The rear part of a robot's forearm. It turns with the roll axis and houses two servo motors. The datum is the roll reducer's output face, and distances run forward along the axis.

- Reducer output: 150 mm pilot, eight M10 threads on a 112 mm circle, and on the same circle an 8 mm dowel hole, level with the axis on the right. A grease passage opens 60 mm off the axis and needs an outlet to the side.
- A fixed 40 mm tube on the axis brings four motor leads and ends at 21 mm. A seal 40 x 52 x 7 runs on it.
- At 273 mm a plate of 204 x 144 mm closes the front, with M8 screws at (±28, ±64) and (±76, ±59) and 8 mm dowels at (0, ±64).
- The motors hang back from that plate, 45 mm to either side: 80 mm square and 175 mm long, plus 26 mm for plugs. The plugs go on after the plate.
- Loads: 850 N m bending, 900 N m twist.
- Every kilogram loads the axes behind it.
- 300 a year.

Weight and a closed shape point to a sand casting in A356, heat treated to T6. The inside is 176 x 106 mm round the motors, which leaves 3 mm beside them, and the walls are 7 to 8 mm.

The floor at the reducer is 22 mm thick, with eight M10 holes. At 42 N m each screw clamps with about 21 kN, so friction holds 8 x 21 x 0.15 x 56 mm = 1,400 N m against 900. The pilot and the seal's seat are bored in the same face. A drilled way leads the grease from the passage out to the side.

The front flange is 21 mm thick, for M8 threads 17.5 mm deep.

Since the plugs go on last, the underside has a hatch. Behind it lies a trough of 136 x 208 mm, 26 mm deep. Its rear half is open to the plugs, and its front half keeps a floor with two threads for a lead clamp. That clamp holds the roll's twist off the plugs.

The model, in build123d:

```python
"""Motor housing. Y runs forward along the roll axis and Z up; the reducer's output face lies at y = 217."""

import functools
import math
from bisect import bisect
from itertools import accumulate
from typing import NamedTuple
from build123d import *

UP = (0, 0, 1)
DOWN = (0, 0, -1)
RIGHT = (1, 0, 0)
FRONT = (0, 1, 0)
BACK = (0, -1, 0)
STOCK = 3  # left on cast faces that are machined
DRAFT = 2
PITCH = {3: 0.5, 4: 0.7, 5: 0.8, 6: 1, 8: 1.25, 10: 1.5, 12: 1.75, 16: 2, 20: 2.5, 24: 3}
TAP_DRILL = {3: 2.5, 4: 3.3, 5: 4.2, 6: 5, 8: 6.8, 10: 8.5, 12: 10.2, 16: 14, 20: 17.5, 24: 21}
CLEARANCE = {3: 3.4, 4: 4.5, 5: 5.5, 6: 6.6, 8: 9, 10: 11, 12: 13.5, 16: 17.5}
COUNTERBORE = {4: 8, 5: 10, 6: 11, 8: 15, 10: 18, 12: 20, 16: 26}
LARGE_DOWEL, SMALL_DOWEL = (8, 20), (5, 12)
BEARINGS = {"6000": (10, 26, 8), "6001": (12, 28, 8), "6906": (30, 47, 9), "6813": (65, 85, 10), "6815": (75, 95, 10)}  # all with C3 clearance


def journal_of(bearing_number):
    """A k5 journal."""
    bore = BEARINGS[bearing_number][0]
    return bore + (0.01 if bore > 18 else 0.005)


def face(way, x=0, y=0, z=0):
    """The plane through a point that looks one of the six ways."""
    return Plane((x, y, z), x_dir=FRONT if way[0] else RIGHT, z_dir=way)


def polar(radius, angle):
    return radius * math.cos(math.radians(angle)), radius * math.sin(math.radians(angle))


def outward(axis, radius, angle):
    """The plane that looks out from the Z of another, at an angle from its X."""
    at = axis.from_local_coords((*polar(radius, angle), 0))
    return Plane(at, x_dir=axis.z_dir, z_dir=at - axis.origin)


def pair(x, y):
    return (-x, -y), (x, y)


def corners(x, y):
    return (x, y), (-x, y), (-x, -y), (x, -y)


class Ring(NamedTuple):
    """A circle of screws."""
    size: int
    count: int
    circle: float
    start: float = 0
    skip: tuple = ()

    @property
    def at(self):
        return tuple(polar(self.circle / 2, self.start + 360 * k / self.count) for k in range(self.count) if k not in self.skip)

    @property
    def dowel(self):
        return LARGE_DOWEL if self.size > 8 else SMALL_DOWEL


class Holes(NamedTuple):
    """Like holes in one face. kind: drilled, reamed or tapped; head: the counterbore's diameter and depth."""
    face: Plane
    at: tuple
    d: float
    depth: float
    kind: str = "drilled"
    through: bool = False
    head: tuple = (0, 0)
    above: float = 0  # how far the metal may rise above the face

    @property
    def drilled_depth(self):
        return self.depth if self.through or self.kind == "drilled" else self.depth + (3 * PITCH[self.d] if self.kind == "tapped" else 1)

    def outline(self):
        wide, deep = self.head if self.head[0] else (self.d, 0)
        core = TAP_DRILL[self.d] if self.kind == "tapped" else self.d
        foot = self.drilled_depth if self.kind == "reamed" else self.depth
        steps = [(wide / 2, self.above), (wide / 2, -deep), (self.d / 2, -deep), (self.d / 2, -foot), (core / 2, -foot), (core / 2, -self.drilled_depth)]
        return [(0, self.above), *dict.fromkeys(steps), (0, -self.drilled_depth)]


def tapped(plane, ring, depth, through=False):
    return Holes(plane, ring.at, ring.size, depth, "tapped", through)


def clear(plane, ring, depth, sunk=0):
    return Holes(plane, ring.at, CLEARANCE[ring.size], depth, through=True, head=(COUNTERBORE[ring.size], sunk) if sunk else (0, 0))


def dowel_hole(plane, ring, side=1):
    """For the dowel that clocks a ring, half a pitch before its first screw. side is -1 in a face that looks away from the screws' heads."""
    d, long = ring.dowel
    return Holes(plane, (polar(ring.circle / 2, side * (ring.start - 180 / ring.count)),), d, long / 2, "reamed")


def zero_hole(axis, radius, angle):
    """Each joint has one on either side. At its zero the two lie in a plane with its axis, and take a two-pin gauge"""
    return Holes(outward(axis, radius, angle), ((0, 0),), 5, 6, "reamed", above=3)


class Seat(NamedTuple):
    """An H7 bore with its lead-in."""
    face: Plane
    d: float
    depth: float
    lead: float = 0.5
    above: float = 0
    at = ((0, 0),)

    def outline(self):
        r = self.d / 2
        return list(dict.fromkeys([(0, self.above), (r + self.lead, self.above), (r + self.lead, 0), (r, -self.lead), (r, -self.depth), (0, -self.depth)]))


class Pad(NamedTuple):
    """A face that is milled flat out to a diameter."""
    face: Plane
    d: float
    above: float = STOCK + 1
    at = ((0, 0),)

    def outline(self):
        return [(0, self.above), (self.d / 2, self.above), (self.d / 2, 0), (0, 0)]


class Dimple(NamedTuple):
    """What a 118 degree drill leaves."""
    face: Plane
    d: float
    depth: float
    above: float = 3
    at, kind, through, head = ((0, 0),), "drilled", False, (0, 0)

    @property
    def drilled_depth(self):
        return self.depth

    def outline(self):
        return [(0, self.above), (self.d / 2, self.above), (self.d / 2, -self.depth), (0, -self.depth - self.d / 2 / math.tan(math.radians(59)))]


class Round(NamedTuple):
    """A turned shape: steps (diameter, from, to) along Z, with every outer corner chamfered. lead: the diameter of a 20 degree cone at its top, for a seal's lip; entry: of one under its widest step."""
    outside: tuple
    inside: tuple = ()
    edge: float = 0.5
    lead: float = 0
    entry: float = 0

    def contour(self, inside=False):
        steps, way = (self.inside, -1) if inside else (self.outside, 1)
        points = []
        for k, (d, low, high) in enumerate(steps):
            for z, other, inward in ((low, k - 1, 1), (high, k + 1, -1)):
                rise = way * (d - steps[other][0]) / 2 if 0 <= other < len(steps) else 9
                edge = min(self.edge, rise / 2) if d and rise > 0.2 else 0
                points += [(d / 2 - way * edge, z), (d / 2, z + inward * edge)][::inward]
        cone = lambda wide, narrow: (wide - narrow) / 2 / math.tan(math.radians(20))
        if self.lead and not inside:
            points[-2:] = [(d / 2, high - cone(d, self.lead)), (self.lead / 2, high)]
        if self.entry and not inside:
            (d, low, _), first = max(steps), 4 * steps.index(max(steps))
            points[first:first + 2] = [(self.entry / 2, low), (d / 2, low + cone(d, self.entry))]
        return list(dict.fromkeys(points))

    def outline(self):
        inner = self.contour(True) if self.inside else [(0, self.outside[0][1]), (0, self.outside[-1][2])]
        return self.contour() + inner[::-1]


def outline_of(points, plane=Plane.XZ, radii=()):
    """A closed sketch through the points; radii rounds the corners, one number for each."""
    with BuildSketch(plane) as sketch:
        turn = sum(a[0] * b[1] - a[1] * b[0] for a, b in zip(points, [*points[1:], points[0]]))
        Polygon(*(points if turn > 0 else points[::-1]), align=None)
        for point, radius in zip(points, radii):
            if radius:
                fillet(sketch.vertices().sort_by_distance((*point, 0))[0], radius)
    return sketch.sketch


def spun(points, radii=()):
    """The solid that an outline (radius, height) sweeps about Z."""
    with BuildPart() as part:
        revolve(outline_of(points, radii=radii), Axis.Z)
    return part.part


def machine(*features):
    """Cuts holes, seats and pads out of the part that is being built."""
    for feature in features:
        with Locations(feature.face), Locations(*feature.at):
            add(spun(feature.outline()), mode=Mode.SUBTRACT)


def cast(skin, rooms):
    """Starts a part as a casting: its skin, less the rooms that cores leave."""
    add(skin)
    for room in rooms:
        add(room, mode=Mode.SUBTRACT)


def blend(radius):
    """Rounds the seams that the last feature left on a casting."""
    fillet(edges(Select.NEW), radius)


def prism(plane, length, radius, size=None):
    """A round bar, or a rectangular one with round corners, that stands on a plane."""
    with BuildPart() as part:
        with BuildSketch(plane):
            RectangleRounded(*size, radius) if size else Circle(radius)
        extrude(amount=length)
    return part.part


def section_at(x, y0, y1, z0, z1, n, mid, slope):
    """The outline across X: y0 to y1 wide at height mid, z0 to z1 high. n: 2 an ellipse, 6 nearly square. Both halves lean in by slope."""
    y, half, edges = (y0 + y1) / 2, (y1 - y0) / 2, []
    for high in (z1 - mid, z0 - mid):
        lean = min(slope * abs(high), 0.6 * half)
        turns = [k * math.pi / 400 for k in range(401)]
        rise = [abs(math.sin(t)) ** (2 / n) if 0 < k < 400 else 0 for k, t in enumerate(turns)]
        fine = [Vector(x, y + (half - lean * r) * math.copysign(abs(math.cos(t)) ** (2 / n), math.cos(t)), mid + high * r) for t, r in zip(turns, rise)]
        run = [0, *accumulate((b - a).length for a, b in zip(fine, fine[1:]))]
        spots = [(bisect(run, s := run[-1] * k / 16) - 1, s) for k in range(1, 16)]
        points = [fine[0], *(fine[i] + (fine[i + 1] - fine[i]) * ((s - run[i]) / (run[i + 1] - run[i])) for i, s in spots), fine[-1]]
        ways = [Vector(0, -lean, way * high).normalized() * (run[-1] / 16) for way in (1, -1)]
        edges.append(Edge.make_spline(points, ways, parameters=list(range(17)), scale=False))
    return Wire(edges)


def even(rows):
    """Rows at even steps, on curves that pass through the given ones and never overshoot them."""
    steps = [math.hypot(b[0] - a[0], max(abs(v - u) for u, v in zip(a[1:5], b[1:5]))) for a, b in zip(rows, rows[1:])]
    rates = [[(v - u) / h for u, v in zip(a, b)] for a, b, h in zip(rows, rows[1:], steps)]
    slopes = [rates[0], *([2 * p * q / (p + q) if p * q > 0 else 0 for p, q in zip(a, b)] for a, b in zip(rates, rates[1:])), rates[-1]]
    out, count = [], min(max(round(sum(steps) / 25), 10), 30)
    for i in range(count):
        s, k = i * sum(steps) / (count - 1), 0
        while k < len(steps) - 1 and s > steps[k]:
            s, k = s - steps[k], k + 1
        t, h = s / steps[k], steps[k]
        out.append([(1 + 2 * t) * (1 - t) ** 2 * a + t * (1 - t) ** 2 * h * p + t * t * (3 - 2 * t) * b + t * t * (t - 1) * h * q for a, b, p, q in zip(rows[k], rows[k + 1], slopes[k], slopes[k + 1])])
    return out


def body(rows, at, draft=DRAFT):
    """A smooth solid along the X of a plane through rows (x, y0, y1, z0, z1, n), parted at z = 0."""
    return Solid.make_loft([at * section_at(*row, 0, math.tan(math.radians(draft))) for row in even(rows)])


class Reducer(NamedTuple):
    """The case's mounting face is z = 0: its pilot points to -Z, flange and nose to +Z. Each size is (diameter, reach from that face)."""
    pilot: tuple
    flange: tuple
    nose: tuple
    carrier: tuple  # diameter, from, to
    rim: Ring
    hub: Ring
    input: Round
    ratio: float  # with the carrier as the output; one less where the case is
    sunk: float = 0
    web: tuple = ()  # where the case is the output: its end wall, which carries the input's far bearing
    passage: tuple = ()  # the grease's way through the carrier: from the axis, angle, across

    @property
    def rim_holes(self):
        return clear(face(UP, z=self.flange[1]), self.rim, self.flange[1], self.sunk)

    @property
    def hub_holes(self):
        return tapped(face(UP, z=self.carrier[2]), self.hub, 1.5 * self.hub.size + 5)

    @property
    def hub_dowel(self):
        return dowel_hole(self.hub_holes.face, self.hub)

    @property
    def key_at(self):
        return sum(self.input.outside[0][1:]) / 2


J4_REDUCER = Reducer((182, 22), (222, 20), (182, 35), (150, -20, 45), Ring(8, 12, 204, 15), Ring(10, 12, 112, 15, (2, 3, 8, 9)),
                     Round(((66, -74, -52), (journal_of("6815"), -52, -40), (80, -40, -24), (66, -24, -15), (76, -15, -3), (60, -3, 10)), ((44, -74, 10),)), 32.54, passage=(60, 255, 10))
PLUG_SIZE = 10


def grease_port(plane, depth, sunk):
    """A sunk, tapped hole for a screw plug, and the bore on to the grease room."""
    return Dimple(plane, 20, sunk), Holes(plane.offset(-sunk - 3), ((0, 0),), PLUG_SIZE, 12, "tapped", above=4), Holes(plane, ((0, 0),), TAP_DRILL[PLUG_SIZE], depth, through=True)


def grease_outlet(seat, reducer, below, outside):
    """From the mouth of a carrier's passage into its seat, and from there out to the side."""
    radius, angle, _ = reducer.passage
    *port, bore = grease_port(outward(seat.offset(-below), outside, -angle), outside - radius + 6, 1.5)
    return *port, bore._replace(through=False), Holes(seat, (polar(radius, -angle),), bore.d, below)


LEADS = {"J2 power": 13, "J1 encoder": 6.5, "J1 power": 11, "J5 power": 9, "J4 power": 9, "J3 power": 11, "air 2": 10, "air 1": 10, "user cable": 7, "J2 encoder": 6.5,
         "J6 power": 9, "J3 encoder": 6.5, "J4 encoder": 6.5, "J5 encoder": 6.5, "J6 encoder": 6.5}


class Clamp(NamedTuple):
    """A block that stands on z = 0, with ways (x, z, diameter) along Y and two sunk screws."""
    size: tuple
    ways: tuple
    screw: int
    span: float
    sunk: float

    @property
    def holes(self):
        return Holes(face(UP, z=self.size[2]), pair(self.span / 2, 0), CLEARANCE[self.screw], self.size[2], through=True, head=(COUNTERBORE[self.screw], self.sunk))

    def threads(self, plane, depth, through=False):
        return Holes(plane, self.holes.at, self.screw, depth, "tapped", through)


J4_FACE = 172
ALONG_FOREARM = Plane((0, 0, 0), x_dir=FRONT, z_dir=UP)
J4_CARRIER_FACE = J4_FACE + J4_REDUCER.carrier[2]
HOUSING_BACK, HOUSING_FLOOR, HOUSING_FRONT = J4_CARRIER_FACE - 6, J4_CARRIER_FACE + 22, 490
HOUSING_ROWS = [(HOUSING_BACK - STOCK, -88, 88, -88, 88, 2), (HOUSING_FLOOR, -89, 89, -86, 86, 2.2), (310, -94, 94, -66, 66, 5), (350, -95, 95, -61, 61, 6), (HOUSING_FRONT - 10, -95, 95, -61, 61, 6)]
HOUSING_ROOM = [(HOUSING_FLOOR, -78, 78, -74, 74, 2.2), (310, -87, 87, -57, 57, 5), (350, -88, 88, -53, 53, 6), (HOUSING_FRONT + 20, -88, 88, -53, 53, 6)]
JOINT_FLANGE = (204, 144, 36)
HOUSING_FLANGE_THICK = 21
JOINT_SCREWS = corners(28, 64) + corners(76, 59)
JOINT_DOWELS = pair(0, 64)
HOUSING_BACK_PAD, HOUSING_FRONT_PAD = Pad(face(BACK, y=HOUSING_BACK), 186), Pad(face(FRONT, y=HOUSING_FRONT), 260)
HOUSING_SEAT = Seat(HOUSING_BACK_PAD.face, J4_REDUCER.carrier[0], J4_CARRIER_FACE - HOUSING_BACK)
J4_SEAL = (40, 52, 7)
J4_SEAL_SEAT = Seat(face(BACK, y=J4_CARRIER_FACE), J4_SEAL[1], 10)
HOUSING_HOLES = Holes(face(FRONT, y=HOUSING_FLOOR), J4_REDUCER.hub.at, CLEARANCE[10], HOUSING_FLOOR - J4_CARRIER_FACE, through=True, head=(22, 1), above=2)
HOUSING_DOWEL, HOUSING_ZERO = dowel_hole(J4_SEAL_SEAT.face, J4_REDUCER.hub, -1), zero_hole(face(FRONT, y=226), 87, 270)
HOUSING_THREADS = Holes(HOUSING_FRONT_PAD.face, JOINT_SCREWS, 8, 17.5, "tapped")
HOUSING_DOWELS = Holes(HOUSING_FRONT_PAD.face, JOINT_DOWELS, 8, 10, "reamed")
J4_OUTLET = grease_outlet(J4_SEAL_SEAT.face, J4_REDUCER, 11, 87)
HATCH_FACE = face(DOWN, y=356, z=-90)
HATCH_SIZE = (164, 236)
TROUGH, TROUGH_DEEP, HATCH_WINDOW = (136, 208), 26, 112
HATCH_THREADS = Holes(HATCH_FACE, corners(75, 100) + corners(75, 34) + pair(0, 111), 5, 11, "tapped")
TROUGH_WAYS = {"J5 power": 5, "J5 encoder": 13.5, "J6 power": -5, "J6 encoder": -13.5}
TROUGH_CLAMP = Clamp((62, 16, 22), tuple((x, 10, LEADS[name]) for name, x in TROUGH_WAYS.items()), 5, 48, 6)
TROUGH_THREADS = TROUGH_CLAMP.threads(face(DOWN, y=416, z=HATCH_FACE.origin.Z + TROUGH_DEEP), 12, True)


def joint_flange(y):
    with BuildSketch(face(FRONT, y=y)) as sketch:
        RectangleRounded(*JOINT_FLANGE)
    return sketch.sketch


@functools.cache
def housing_skin():
    with BuildPart() as part:
        add(body(HOUSING_ROWS, ALONG_FOREARM, 1.2))
        with BuildSketch(HATCH_FACE):
            RectangleRounded(*HATCH_SIZE, 10)
        extrude(amount=-84, taper=-DRAFT / 2)
        blend(3)
        with BuildSketch(face(FRONT, y=HOUSING_FRONT - HOUSING_FLANGE_THICK - 24)) as root:
            RectangleRounded(JOINT_FLANGE[0] - 30, JOINT_FLANGE[1] - 36, JOINT_FLANGE[2] - 6)
        loft([root.sketch, joint_flange(HOUSING_FRONT - HOUSING_FLANGE_THICK)], ruled=True)
        extrude(joint_flange(HOUSING_FRONT - HOUSING_FLANGE_THICK), HOUSING_FLANGE_THICK + STOCK, FRONT)
    return part.part


@functools.cache
def housing_rooms():
    window = HATCH_FACE.shift_origin(HATCH_FACE.origin - Vector(0, (TROUGH[1] - HATCH_WINDOW) / 2))
    return (body(HOUSING_ROOM, ALONG_FOREARM, 0), prism(face(FRONT, y=HOUSING_BACK - 20), 60, J4_SEAL[1] / 2 - STOCK),
            prism(HATCH_FACE.offset(2), -TROUGH_DEEP - 2, 8, TROUGH), prism(window, -70, 8, (TROUGH[0], HATCH_WINDOW)))


def spot(frame, *point):
    return list((frame * Pos(*point)).position)


def way(frame, direction):
    return list(Vector(spot(frame, *direction)) - frame.position)


with BuildPart() as part:
    cast(housing_skin(), housing_rooms())
    machine(HOUSING_BACK_PAD, HOUSING_FRONT_PAD, HOUSING_SEAT, J4_SEAL_SEAT, HOUSING_HOLES, HOUSING_THREADS, HOUSING_DOWELS, HATCH_THREADS, HOUSING_DOWEL, HOUSING_ZERO)
    machine(TROUGH_THREADS, *J4_OUTLET)

result = part.part
```
